- The threaded outlet under a drone's 10 litre spray tank; a cap with the suction hose screws onto it.
- Datum: the tank's flat underside. Distances run down from it.
- The tank is HDPE with a 3 mm wall and a 30 mm hole. The joint must not leak, and must hold when the cap is tightened by hand with about 2 N m.
- The cap has an M42 x 4 thread, which lies from 9.2 to 21.2 mm when tight.
- The neck's end, at 27 mm, carries a strainer's flat brim, 27 mm across, and outside that an O-ring of 28 x 2.5 mm.
- The strainer's thimble, 18 mm across, reaches 22 mm up into the neck.
- Spray chemicals, rinsing water.
- One per drone, 200 a year.

The neck is HDPE because the tank is: the two melt into one when the neck is spin-welded in, with no seal to age. I turn it from hollow bar, as 200 a year don't pay for a mould.

A 29.8 mm pilot, 3 mm long, centres it in the 30 mm hole and ends flush with the inside of the wall. A flange 54 mm across and 3 mm thick gives a broad ring to weld, which takes the cap's torque.

The bore is 24 mm. That clears the 18 mm thimble by 3 mm all round and leaves a ledge for the 27 mm brim. The end face runs out to 36.6 mm, so the O-ring, 33 mm across, also lies on flat plastic.

Between flange and thread is a 6 mm relief, turned to 36.6 mm, in which the threading tool runs out. The thread starts 9 mm from the tank, just short of the tightened cap's edge, so all three turns of the cap engage.

The model, in FreeCAD:

```python
"""Outlet neck, drawn upside down: z = 0 is the tank's underside, and +z runs down from it."""

import FreeCAD as App
import Part
from FreeCAD import Vector

LEAD_IN = 0.5
TANK_WALL = 3
OUTLET_D = 42
OUTLET_H = 27
OUTLET_BORE = 24
NECK_RELIEF = 6
NECK_FLANGE = 6
NECK_FLANGE_T = 3
NECK_PLAY = 0.2
THREAD_DEPTH, THREAD_CLEAR, THREAD_LEAD_IN = 2.5, 0.2, 1.5


def turned(*profile):
    """A solid of revolution about z, from radii and heights."""
    points = [Vector(r, 0, z) for r, z in profile]
    face = Part.Face(Part.makePolygon(points + points[:1]))
    return face.revolve(Vector(0, 0, 0), Vector(0, 0, 1), 360)


def neck_radii(d, bore):
    """Of a neck's pilot, its flange and its thread's relief."""
    return bore / 2 + TANK_WALL - NECK_PLAY / 2, d / 2 + NECK_FLANGE, d / 2 - THREAD_DEPTH - THREAD_CLEAR


d = OUTLET_D
height = OUTLET_H
bore = OUTLET_BORE

(pilot, flange, root), relief = neck_radii(d, bore), NECK_FLANGE_T + NECK_RELIEF

result = turned((bore / 2, -TANK_WALL), (pilot - LEAD_IN, -TANK_WALL), (pilot, LEAD_IN - TANK_WALL), (pilot, 0), (flange, 0), (flange, NECK_FLANGE_T), (root, NECK_FLANGE_T),
              (root, relief), (d / 2, relief), (d / 2, height - THREAD_LEAD_IN), (root, height), (bore / 2, height))
Part.show(result)
```
